- Closes the back of a built-in oven's casing, and comes off for service.
- Datum: the oven's middle, seen from the front, and the cabinet floor.
- Fits between two side sheets whose inner faces are 544 mm apart. They run from 2 to 513 mm high and have 4 mm holes 12 mm in from their rear edges, at heights 90, 366 and 478.
- Tubes and wires run in the 13 mm between the wool and the side sheets' rear edges; keep that free.
- A gas fitting with a 17 mm hexagon is already in place 186 mm to the left, 488 up. The panel must pass over it.
- An M12 cable gland sits 190 mm to the right, 488 up.
- Road vibration; warm, dry air.
- 12,000 a year.

Nothing heavy hangs on this panel, so 0.6 mm galvanised sheet is enough, blanked and flanged with no later coating. A flat sheet of this size would drum on the road. Four fields, each 190 × 150 mm, are therefore embossed 2 mm outward, which also keeps the space for tubes and wires free.

The side edges turn forward by about 20 mm and slip between the side sheets. Each flange has three drawn collars with 2.8 mm holes, so 3.5 mm tapping screws find more thread than 0.6 mm of sheet offers.

The gas hole is 28 mm across. The hexagon measures 19.6 mm over its corners, so the panel passes it with 4 mm all round. The gland's hole is 12.3 mm.

CAD program (FreeCAD, mm):

```python
"""Rear panel."""

import FreeCAD as App
import Part
from FreeCAD import Vector

T_CASE = 0.6
T_FRAME = 1
PILOT = 2.8
COLLAR_H = 0.8
HEIGHT = 544
PANEL_H = 88
KNOB_X = 159
POST_TOP = HEIGHT - PANEL_H
FRAME_X = 271
CASE_X = FRAME_X + T_FRAME
CASE_Y1 = 466
CASE_Z0 = 2
CASE_Z1 = 513
REAR_BOSS = (190, 150)
BOSS_GAP = 30
BOSS_Z = 230
BOSS_H = 2
BOSS_R = 20
EAR_Z = 478
PORT_Z = 488
INLET_X = -KNOB_X - 27
GLAND_AT = (190, 488)
REAR = Vector(0, 1, 0)
RIGHT = Vector(1, 0, 0)

REAR_SCREWS = [(CASE_Y1 - 12, z) for z in (90, POST_TOP - 90, EAR_Z)]


def block(x, y, r):
    """A block from the flanges' free edges to y, with its two rear corners rounded."""
    box = Part.makeBox(2 * x, y - CASE_Y1 + 20, CASE_Z1 - CASE_Z0, Vector(-x, CASE_Y1 - 20, CASE_Z0))
    corners = [e for e in box.Edges if e.BoundBox.ZLength > 1 and e.BoundBox.YMin > y - 0.1]
    return box.makeFillet(r, corners)


def emboss(body, centre, size):
    """Raises four stiffening fields out of a casing panel."""
    width = size[0] + 2 * BOSS_H
    height = size[1] + 2 * BOSS_H
    # Each form reaches down through the sheet, its sloped rim starts at the outer face
    form = Part.makeBox(width, T_CASE + BOSS_H, height, Vector(-width / 2, -T_CASE, -height / 2))
    form = form.makeFillet(BOSS_R + BOSS_H, [e for e in form.Edges if e.BoundBox.YLength > 1])
    form = form.makeChamfer(BOSS_H, [e for e in form.Edges if e.BoundBox.YMin > BOSS_H - 0.1])
    dx = (size[0] + BOSS_GAP) / 2
    dz = (size[1] + BOSS_GAP) / 2
    fields = [form.translated(centre + Vector(x, 0, z)) for x in (-dx, dx) for z in (-dz, dz)]
    return body.fuse(fields).cut([f.translated(REAR * -T_CASE) for f in fields])


rear = CASE_Y1 + T_CASE
panel = block(CASE_X, rear, 2 * T_CASE).cut(block(CASE_X - T_CASE, CASE_Y1, T_CASE))
panel = emboss(panel, Vector(0, rear, BOSS_Z), REAR_BOSS)

inlet = Part.makeCylinder(28 / 2, 6, Vector(INLET_X, rear - 3, PORT_Z), REAR)
gland = Part.makeCylinder(12.3 / 2, 6, Vector(GLAND_AT[0], rear - 3, GLAND_AT[1]), REAR)
panel = panel.cut([inlet, gland])

# Drawn holes for tapping screws, in the side flanges
collars = []
pilots = []
for y, z in REAR_SCREWS:
    for x in (CASE_X - T_CASE - COLLAR_H, -CASE_X + T_CASE):
        collars.append(Part.makeCylinder((PILOT + T_CASE) / 2, COLLAR_H, Vector(x, y, z), RIGHT))
    pilots.append(Part.makeCylinder(PILOT / 2, 2 * (CASE_X + 1), Vector(-CASE_X - 1, y, z), RIGHT))
panel = panel.fuse(collars).cut(pilots)

result = panel.removeSplitter()
Part.show(result)
```
